- Lets a robot's head turn 45° each way on a fixed, hollow neck post.
- Datum: the level face on which the head's frame rests; heights from there, about the neck's axis.
- Bearings: two, 25 × 37 × 7 mm, lower faces at −32 and −7. Their inner rings stand still on the post, with a loose spacer of 28.6 mm outside diameter between them.
- Head frame: 4.76 mm plate with a 41.8 mm centre hole, from which a slot 5.6 mm wide runs straight back to radius 26.8 and lets the stop pin through; four M4 screws on a 57 mm circle, at 45° to straight ahead.
- End stop: a hardened 5 mm pin at radius 24, straight behind, must stand up to height 28.
- A neck sleeve of 71 mm bore ends at −31.
- Load: head 17 N; a visitor's push of 60 N, 82 mm above the bearings' middle.
- 200 a year.

Both bearings need seats on one axis, and everything else is round, so the hub is turned from 6061-T6 and bored from both ends.

The push gives 60 × 0.082 = 4.9 N m. Over the bearings' 25 mm spacing this is about 200 N on each, and the push itself adds 30 N to the upper one, little for this size. The seats are 36.986 mm, a press fit that keeps the outer rings from creeping. Behind each seat a step of 34 mm bore backs the outer ring and clears the inner one. Between the steps a land of 29.6 mm bore keeps the loose spacer in line while the post is pushed through.

The body is 48 mm across and enters the neck sleeve freely. On top it widens to a 68 mm flange, 12 mm thick, which gives the M4 threads ample depth. A 41.5 mm spigot, 2.5 mm high, centres the frame so that the screws need not. The stop pin is pressed into a 4.98 mm reamed hole through the full flange.

The model, in build123d:

```python
"""Head hub."""

import math
from build123d import *

HANG = (Align.CENTER, Align.CENTER, Align.MAX)
BEARING_D = 37
BEARING_W = 7
BEARING_ZS = (1246, 1271)
FRAME_Z = BEARING_ZS[1] + BEARING_W
HUB_OD, HUB_FLANGE_D, HUB_FLANGE_H, HUB_PILOT, HUB_PILOT_H, HUB_WAIST, HUB_LAND, HUB_PCD, HUB_SKIRT = 48, 68, 12, 41.5, 2.5, 34, 29.6, 57, 2
STOP_R = 24
STOP_PIN_HOLE = 4.98


def around(radius, angles):
    return [(radius * math.cos(math.radians(a)), radius * math.sin(math.radians(a))) for a in angles]


HUB_SCREWS = around(HUB_PCD / 2, range(45, 360, 90))


def turned(points):
    with BuildPart() as part:
        with BuildSketch(Plane.XZ):
            Polygon(*points, align=None)
        revolve(axis=Axis.Z)
    return part.part


HUB_LOW = BEARING_ZS[0] - HUB_SKIRT - FRAME_Z  # z = 0 carries the head frame
HUB_OUTSIDE = [
    (HUB_OD / 2 - 0.5, HUB_LOW),
    (HUB_OD / 2, HUB_LOW + 0.5),
    (HUB_OD / 2, -HUB_FLANGE_H),
    (HUB_FLANGE_D / 2 - 0.5, -HUB_FLANGE_H),
    (HUB_FLANGE_D / 2, 0.5 - HUB_FLANGE_H),
    (HUB_FLANGE_D / 2, 0),
    (HUB_PILOT / 2, 0),
    (HUB_PILOT / 2, HUB_PILOT_H - 0.5),
    (HUB_PILOT / 2 - 0.5, HUB_PILOT_H),
]
HUB_SEAT = BEARING_D / 2 - 0.007  # M7
HUB_INSIDE = [  # two seats for 6805 bearings, and between them a land that keeps the spacer in line
    (HUB_SEAT + 0.5, HUB_PILOT_H),
    (HUB_SEAT, HUB_PILOT_H - 0.5),
    (HUB_SEAT, -BEARING_W),
    (HUB_WAIST / 2, -BEARING_W),
    (HUB_WAIST / 2, -BEARING_W - 2),
    (HUB_LAND / 2, -BEARING_W - 2),
    (HUB_LAND / 2, HUB_LOW + HUB_SKIRT + BEARING_W + 2),
    (HUB_WAIST / 2, HUB_LOW + HUB_SKIRT + BEARING_W + 2),
    (HUB_WAIST / 2, HUB_LOW + HUB_SKIRT + BEARING_W),
    (HUB_SEAT, HUB_LOW + HUB_SKIRT + BEARING_W),
    (HUB_SEAT, HUB_LOW + 0.5),
    (HUB_SEAT + 0.5, HUB_LOW),
]

with BuildPart() as hub:
    add(turned(HUB_OUTSIDE + HUB_INSIDE))
    with Locations(*HUB_SCREWS):
        Cylinder(2, HUB_FLANGE_H, align=HANG, mode=Mode.SUBTRACT)
    with Locations((0, STOP_R)):
        Cylinder(STOP_PIN_HOLE / 2, HUB_FLANGE_H + 2, align=HANG, mode=Mode.SUBTRACT)
        with Locations((0, 0, -HUB_FLANGE_H - 2)):
            Cone(0, 2, 1.2, align=HANG, mode=Mode.SUBTRACT)

result = hub.part
```
